Two tines stand in the middle of a four-tine grapple jaw and need designing; 600 a year. They have no pivot of their own and hang on the jaw's cross members.

From the jaw's pivot, with y up and x away from the load: a 35 mm cross bar runs through at (55, −188). Above it, 8 mm brace plates, centred on x 55 and reaching from y −170 to −106, butt against both faces of the tine. Bar and braces are welded to it. The tip must lie near (−80, −482), in line with the jaw's other tips.

The space above the braces belongs to the cylinder and frame, so end there. One tine may have to take the jaw's full force: 16 kN at the tip, acting 220 mm below the bar's centre, without lasting bend. That is a level force as the tips of both jaws meet, with this jaw swung in about 23° from the upright position of the coordinates above. Stone and grit wear it.

The tine needs a hard, springy blade and a root long enough to weld to the braces. It is laser-cut from 10 mm wear steel, 450 HB.

The root ends at y −106, level with the top of the braces, so they can be welded up to their top and nothing stands into the cylinder's space. There it is only 17 mm wide, and it widens quickly towards the bar. The bar passes through a 35.3 mm hole, which gives 0.3 mm of play for assembly.

Just below the bar the blade is 70 mm deep. The jammed tip gives 16 kN × 192 mm = 3.1 kNm on 10 × 70² / 6 = 8,200 mm³, or about 375 MPa, against a yield above 1,000. From there the blade curves in under the load and tapers, since the moment falls towards the tip. The tip's corners are rounded to 8 and 6 mm.

CAD program (FreeCAD, mm):

```python
"""Wide inner tine."""

import math

import FreeCAD as App
import Part
from FreeCAD import Vector

WELD_PLAY = 0.3                             # of a cut hole round what is welded into it
TINE_T = 10
WIDE_BLADE = [(43, -351, 220), (-86, -478, 8), (-74, -486, 6), (132, -395, 280)]
INNER_TINE = [(52, -106, 0), (19, -160, 20), *WIDE_BLADE, (85, -139, 150), (69, -106, 0)]
BAR_D = 35
WIDE_BAR = Vector(55, -188, 0)


def outline(corners):
    """A plate's outline, with its corners rounded."""
    points = [Vector(x, y, 0) for x, y, _ in corners]
    arcs = []
    ends = []                               # where each corner begins and ends
    for i, (x, y, radius) in enumerate(corners):
        point = points[i]
        if not radius:
            arcs.append(None)
            ends.append((point, point))
            continue
        back = (points[i - 1] - point).normalize()
        ahead = (points[(i + 1) % len(points)] - point).normalize()
        inward = (back + ahead).normalize()
        half = back.getAngle(ahead) / 2
        start = point + back * (radius / math.tan(half))
        end = point + ahead * (radius / math.tan(half))
        middle = point + inward * (radius / math.sin(half) - radius)
        arcs.append(Part.Arc(start, middle, end).toShape())
        ends.append((start, end))

    edges = []
    for i, arc in enumerate(arcs):
        if arc:
            edges.append(arc)
        edges.append(Part.LineSegment(ends[i][1], ends[(i + 1) % len(ends)][0]).toShape())
    return Part.Face(Part.Wire(edges))


corners = INNER_TINE
bar = WIDE_BAR

plate = outline(corners).extrude(Vector(0, 0, TINE_T))
plate = plate.cut(Part.makeCylinder((BAR_D + WELD_PLAY) / 2, TINE_T + 2, bar - Vector(0, 0, 1)))

result = plate
Part.show(result)
```
